Inside the thigh of a powered leg brace, two side plates face each other 51 mm apart. The thigh is built in two halves, one at the hip and one at the knee. Near the end of each half, at mid-thigh, something must hold them at that distance and take the screws that join them.

- Two M4 screws run from plate to plate, 28 mm apart.
- Room round the screws' common line: 39 mm along it and 10.5 mm across it, with 5 mm on the side of the end wall and 5.5 mm on the other side. There the 4 mm rod of the brake's hand release swings past and must stay free; a circuit board begins at 7 mm.
- At the knee, the cuff that holds the wearer's thigh hangs on these screws. It pulls with 566 N at 93 mm from the plate, a moment of 53 Nm, which sets one screw pulling and the other side pressing with up to 1.9 kN.
- The plastic walls around it must carry none of this.
- Every suit needs four, so 200 a year.

A 1.9 kN push between two plates calls for a solid metal block, but not a strong alloy. I mill it from 6061-T6, 38 × 51 × 9 mm, which fits the room and leaves it clear of board and wall, and 1 mm clear of the release rod.

The screws run through its full height in 4.5 mm holes. A window, 18 × 34 mm, takes out the middle, which carries little, and leaves a leg 10 mm wide round each screw. The thinnest wall beside a hole is 2.25 mm. Each leg has 10 × 9 less the hole, 74 mm², so 1.9 kN gives 26 MPa on top of the screw's own preload.

Both end faces are relieved by 2 mm between the legs. The block then stands on four pads right at the screws and can't rock on its middle.

The model, in CadQuery:

```python
"""Bulkhead."""

import cadquery as cq

PLATE_Z = (24, 30)
INNER_Z = (-30, -27)
BULKHEAD = (38, 9)
BLOCK_PITCH = 28
CLEAR = {2: 2.4, 3: 3.4, 4: 4.5, 5: 5.5, 6: 6.6, 8: 9}

(width, t), half = BULKHEAD, (PLATE_Z[0] - INNER_Z[1]) / 2

window = cq.Workplane("XY").box(18, 34, t).edges("|Z").fillet(4)
notch = cq.Workplane("XY").box(18, 8, t).edges("|Z").fillet(3.2)

bulkhead = (
    cq.Workplane("XY")
    .box(width, 2 * half, t)
    .edges("|Z")
    .fillet(1)
    .cut(window)
    .cut(notch.translate((0, half + 2, 0)))
    .cut(notch.translate((0, -half - 2, 0)))
)

bolts = (
    cq.Workplane("XZ")
    .pushPoints([(s * BLOCK_PITCH / 2, 0) for s in (-1, 1)])
    .circle(CLEAR[4] / 2)
    .extrude(half, both=True)
)

result = bulkhead.cut(bolts)
```
